Design the chassis inside a small two-wheeled home robot; 5,000 a year. Datum: middle of the wheel axis, x along it, y back, z up.

- Two gearmotors on the axis, 12 wide, 10 high, output faces at x ±33.5, encoders to ±1.5.
- Four bearings, 10 x 3, inner faces at x ±35.5 and ±45.5. A paw lifts the outer one with 105 N and presses the inner one down with 55.
- Clamps close over them from above, with holes at (±38.5, ±9) and (±43.3, ±9).
- The wheel's hair lip, bore 15.2, reaches in to x ±49.
- Battery 69 x 37 x 18.6, centre y 30.3, z -9, lowered from above. Its strap seats at (±40, 28), z 3.
- Main board underside z 9, holes (±40, -25) and (±40, 38).
- Belly pan meets it at z -15: (±24, -16), (±40, 28).
- A cable from the belly board, which lies in that pan, comes up at (0, -14). Its plug, 10.4 x 3.6, must pass.
- Outer shells meet it at x ±39.3, z -16: faces y -30 and y 42.

Side walls stand at x ±46.4, with 14.4 holes for the bearing noses.

Everything hangs on four bearing seats that must line up, so I make one piece and part its mould on the axle's plane. One mould half then forms all four seats. Glass-filled nylon keeps them stiff, and 5,000 a year pays for the tool.

The base is a 2 mm deck, 92 x 72, whose top is that plane. Its back is cut out 70.6 wide, so the 69 mm battery drops between two arms. Ribs 1.2 thick reach 6 below the top to stiffen the edges.

The motor pockets leave 0.1 all round: the motor hangs on its axle, and the pocket only holds it against turning. The noses are 14 across and end at x 49.8, so the wheel's lip laps them by 0.8.

The strap's posts stand directly over the pan's rear legs, so that load runs straight down. The shells' lugs hang below the deck, each braced by a gusset; their faces and holes lie across the pull and need two slides. All screws are thread-forming, in 1.7 holes.

CAD program (CadQuery, mm):

```python
"""Drive frame."""

import math
import cadquery as cq

SLOPE = math.tan(math.radians(0.7))  # draft of ribs, bosses and bores
RIB = 1.2
POST = 4.2
PILOT = 1.6
INSERT_X = 39.3
LUG_SCREW = (INSERT_X, -16)
LUG_W, LUG_L, GUSSET_Z = 3.8, 8, -11
DECK_T, DECK_X, DECK_FRONT, DECK_BACK, ARM_X, ARM_END = 2, 46, -30, 9, 35.3, 42
MOTOR_X = 33.5
MOTOR_W = 12
MOTOR_H = 10
MOTOR_GEARS = 9
MOTOR_CAN = 15
BEARING_D = 10
BEARING_W = 3
BEARING_X = (35.5, 45.5)
HOUSING_R, NOSE_X = 7, 49.8
CLAMP_SCREW, CLAMP_PEG, CLAMP_Y = 38.5, 43.3, 9
PACK_T = 18.6
PACK_Z = -9
STRAP_X = 40
STRAP_Y = 28
STRAP_POST_Y = 38
PAD_T = 4
SQUEEZE = 0.32
STRAP_Z = PACK_Z + PACK_T / 2 + PAD_T * (1 - SQUEEZE)
LEGS, LEG_Z = [(s * x, y) for s in (-1, 1) for x, y in ((24, -16), (STRAP_X, STRAP_Y))], -15  # the rear ones stand under the strap's screws
MAIN_Z = 9
MAIN_HOLES = [(s * STRAP_X, y) for s in (-1, 1) for y in (-25, STRAP_POST_Y)]


def pin(d, tip, root):
    """A boss or a core pin, d across at its tip and drafted toward its root."""
    way = cq.Vector(*root) - cq.Vector(*tip)
    return cq.Workplane(obj=cq.Solid.makeCone(d / 2, d / 2 + SLOPE * way.Length, way.Length, cq.Vector(*tip), way))


def rod(d, start, end):
    way = cq.Vector(*end) - cq.Vector(*start)
    return cq.Workplane(obj=cq.Solid.makeCylinder(d / 2, way.Length, cq.Vector(*start), way))


def slab(x, y, z, tip=None):
    """A box between pairs of coordinates; with tip ("+z" or "-z") it has that size at that end and is drafted toward the other."""
    (x0, x1), (y0, y1), (z0, z1) = sorted(x), sorted(y), sorted(z)
    w, l, h = x1 - x0, y1 - y0, z1 - z0
    if not tip:
        return cq.Workplane("XY", origin=(x0, y0, z0)).box(w, l, h, centered=False)
    level, rise = (z1, -h) if tip == "+z" else (z0, h)
    more = 2 * SLOPE * h
    return (
        cq.Workplane("XY", origin=((x0 + x1) / 2, (y0 + y1) / 2, level))
        .rect(w, l)
        .workplane(offset=rise)
        .rect(w + more, l + more)
        .loft(ruled=True)
    )


def plate(w, l, r, *centres):
    """Rounded rectangles as thick as the deck."""
    return cq.Workplane("XY").pushPoints(centres).rect(w, l).extrude(-DECK_T).edges("|Z").fillet(r)


def around(middle, width):
    return middle - width / 2, middle + width / 2


def both(x, z, y):
    return [(-x, z, y), (x, z, y)]


def drive_pocket():
    """The room of the left motor, its bearings and its axle, which frame and clamp share. The motor hangs on the axle; its pocket only takes the torque."""
    gears, ring, play = MOTOR_X - MOTOR_GEARS - 0.3, BEARING_D / 2 + 0.02, 0.1
    pocket = rod(MOTOR_W + 0.18, (-1, 0, 0), (gears + 1, 0, 0)).intersect(
        slab((-1, gears + 1), (-9, 9), around(0, MOTOR_H + 2 * play))
    )
    for s, way in ((1, "+z"), (-1, "-z")):
        pocket = pocket.union(slab((gears, MOTOR_X + play), around(0, MOTOR_W + 2 * play), (0, s * (MOTOR_H / 2 + play)), way))
    pocket = pocket.union(rod(2 * ring - 1.3, (gears - 1, 0, 0), (NOSE_X + 1, 0, 0)))
    for x in BEARING_X:
        pocket = pocket.union(rod(2 * ring, (x - play, 0, 0), (x + BEARING_W + play, 0, 0)))
    return pocket


def housing():
    """The half of the motor's and the bearings' housing below the axle."""
    nose = rod(2 * HOUSING_R, (MOTOR_X, 0, 0), (NOSE_X + 1, 0, 0)).intersect(
        slab((MOTOR_X, NOSE_X - 20 * SLOPE), (-10, 10), (0, -20), "-z")
    )
    return slab((-1, MOTOR_X + 1.8), around(0, MOTOR_W + 3.6), (0, -(MOTOR_H / 2 + 1.8)), "-z").union(nose)


def lug(x, z, y):
    """A shell is screwed to its face at y. A gusset braces it."""
    way = -math.copysign(1, y)
    return (
        slab(around(x, LUG_W), (y - way, y + way * LUG_L), (z - POST / 2, -1), "-z")
        .intersect(slab((-50, 50), (y, 0), (-50, 0)))
        .union(slab(around(x, RIB), (y + way, y + way * (LUG_L + 6)), (GUSSET_Z, -1), "-z"))
    )


LUGS = both(*LUG_SCREW, DECK_FRONT) + both(*LUG_SCREW, ARM_END)

frame = (
    plate(2 * DECK_X, ARM_END - DECK_FRONT, 4, (0, (DECK_FRONT + ARM_END) / 2))
    .cut(plate(2 * ARM_X, 50, 1, (0, DECK_BACK + 25)))  # the battery drops in here
    .cut(plate(16, 10, 3, (0, -15)))  # the belly board's cable comes up here
    .cut(plate(8, 14, 3, (-15, -18), (15, -18)))
    .union(slab(around(0, 2 * DECK_X - 10), (DECK_FRONT + 0.6, DECK_FRONT + 0.6 + RIB), (-6, -1), "-z"))
)
for s, half in ((1, housing()), (-1, housing().mirror("YZ"))):
    frame = frame.union(half)
    for ends in ((DECK_FRONT + 4, -4), (4, ARM_END - 4)):
        frame = frame.union(slab(around(s * (DECK_X - 1.2), RIB), ends, (-6, -1), "-z"))
    for t in (-1, 1):
        frame = frame.union(pin(POST + 0.4, (s * CLAMP_SCREW, t * CLAMP_Y, -7.5), (s * CLAMP_SCREW, t * CLAMP_Y, -1)))
        frame = frame.union(rod(2, (s * CLAMP_PEG, t * CLAMP_Y, -1), (s * CLAMP_PEG, t * CLAMP_Y, 1.8)))
    # the strap's seat
    frame = frame.union(pin(POST + 0.2, (s * STRAP_X, STRAP_Y, STRAP_Z), (s * STRAP_X, STRAP_Y, -1)))
    frame = frame.union(slab(around(s * STRAP_X, RIB), (STRAP_Y, STRAP_POST_Y), (-1, STRAP_Z), "+z"))
for at in LUGS:
    frame = frame.union(lug(*at))
for x, y in LEGS:
    frame = frame.union(pin(POST, (x, y, LEG_Z), (x, y, -1)))
for x, y in MAIN_HOLES:
    frame = frame.union(pin(POST + 0.2, (x, y, MAIN_Z), (x, y, -1)))

pocket = drive_pocket().intersect(slab((-1, 60), (-20, 20), (-20, 0)))
frame = frame.cut(pocket).cut(pocket.mirror("YZ"))
frame = frame.cut(slab(around(0, 2 * (MOTOR_X - MOTOR_GEARS - MOTOR_CAN) + 1), around(0, MOTOR_W + 0.5), (-8, 1), "-z"))  # room for the encoders

pilots = [((s * CLAMP_SCREW, t * CLAMP_Y, 0), -6.6) for s in (-1, 1) for t in (-1, 1)] + [((s * STRAP_X, STRAP_Y, STRAP_Z), -5.5) for s in (-1, 1)]
pilots += [((x, y, LEG_Z), 7) for x, y in LEGS] + [((x, y, MAIN_Z), -8) for x, y in MAIN_HOLES]
for (x, y, z), depth in pilots:
    frame = frame.cut(rod(PILOT + 0.1, (x, y, z), (x, y, z + depth)))
for x, z, y in LUGS:
    frame = frame.cut(rod(PILOT + 0.1, (x, y, z), (x, y - math.copysign(6.6, y), z)))

result = frame
```
